- Drives the diaphragm of a small spray pump from an eccentric.
- Datum: axis of the eccentric's ball bearing, 19 mm outside and 5 wide, which is glued into the rod.
- The diaphragm's working face starts 24 mm from that axis, square to the rod. The rubber buttons over a disc: its pocket is 26 mm across and 2.5 deep, and its lip reaches 1.5 mm in behind the disc. No screw may pierce it.
- The eccentric moves the axis 0.6 mm each way, at 2,000 rpm.
- Pressure: up to 5 bar on a chamber 38 mm across.
- The round housing around the bearing is 41 mm wide inside.
- Dry in normal use.
- 80,000 a year.

With a throw of 0.6 mm over 24 mm, the rod sways only 1.4°. The rubber can take that up, so I leave out a wrist pin and cast rod and piston in one piece of aluminium.

The piston is a disc 26 mm across and about 2.5 thick. Its back is free near the edge, so the diaphragm's lip can hook behind it, and its front edge is rounded with 0.8 mm so that it doesn't cut the rubber.

Five bar on the whole chamber would be 567 N. A flat web, 3 mm thick and 14 wide at its waist, carries this at under 14 MPa, and a round stem along its middle stiffens it. The eye is 25 mm across and as wide as the bearing.

The die parts through the flat of the rod, with a slide for the piston's face. Only the eye is reamed, to 19.03 mm, which leaves a thin gap for the glue.

The model, in CadQuery:

```python
"""Pump rod."""

import cadquery as cq

PUMP_RIM = -24
PISTON = 26
PISTON_T = 2.5
ROD_HALF = 2.5
ROD_EYE = 25
CRANK_BEARING_D = 19


def rod_casting():
    """Connecting rod and piston in one, about its eye; the diaphragm takes up its 1.4 degrees of sway."""
    back, r = PUMP_RIM + PISTON_T, ROD_EYE / 2
    neck = (3, back + 0.4)
    disc = (
        cq.Sketch()
        .polygon([
            (0, PUMP_RIM),
            (PISTON / 2, PUMP_RIM),
            (PISTON / 2, back - 0.1),
            neck,
            (2.5, 1.5 - r),
            (0, 1.5 - r),
            (0, PUMP_RIM),
        ])
        .vertices(">X and <Y")
        .fillet(0.8)
        .reset()
        .vertices(cq.selectors.NearestToPointSelector((*neck, 0)))
        .fillet(2)
        .reset()
    )
    web = (
        cq.Sketch()
        .polygon([
            (-10, back - 1),
            (10, back - 1),
            (7, -15),
            (9, -7),
            (-9, -7),
            (-7, -15),
            (-10, back - 1),
        ])
        .vertices("<<Y[1]")
        .fillet(4)
        .reset()
    )
    piston = cq.Workplane("XY").placeSketch(disc).revolve(360, (0, 0, 0), (0, 1, 0))
    eye = (
        cq.Workplane("XZ")
        .polyline([(0, -ROD_HALF), (r - 0.1, -ROD_HALF), (r, 0), (r - 0.1, ROD_HALF), (0, ROD_HALF)])
        .close()
        .revolve(360, (0, 0, 0), (0, 1, 0))
    )
    return (
        piston
        .union(cq.Workplane("XY").placeSketch(web).extrude(1.5, both=True, taper=3))
        .union(eye)
    )


def make_pump_rod():
    bore = cq.Workplane("XY").circle((CRANK_BEARING_D + 0.03) / 2).extrude(2 * ROD_HALF, both=True)
    return rod_casting().cut(bore)


result = make_pump_rod()
```
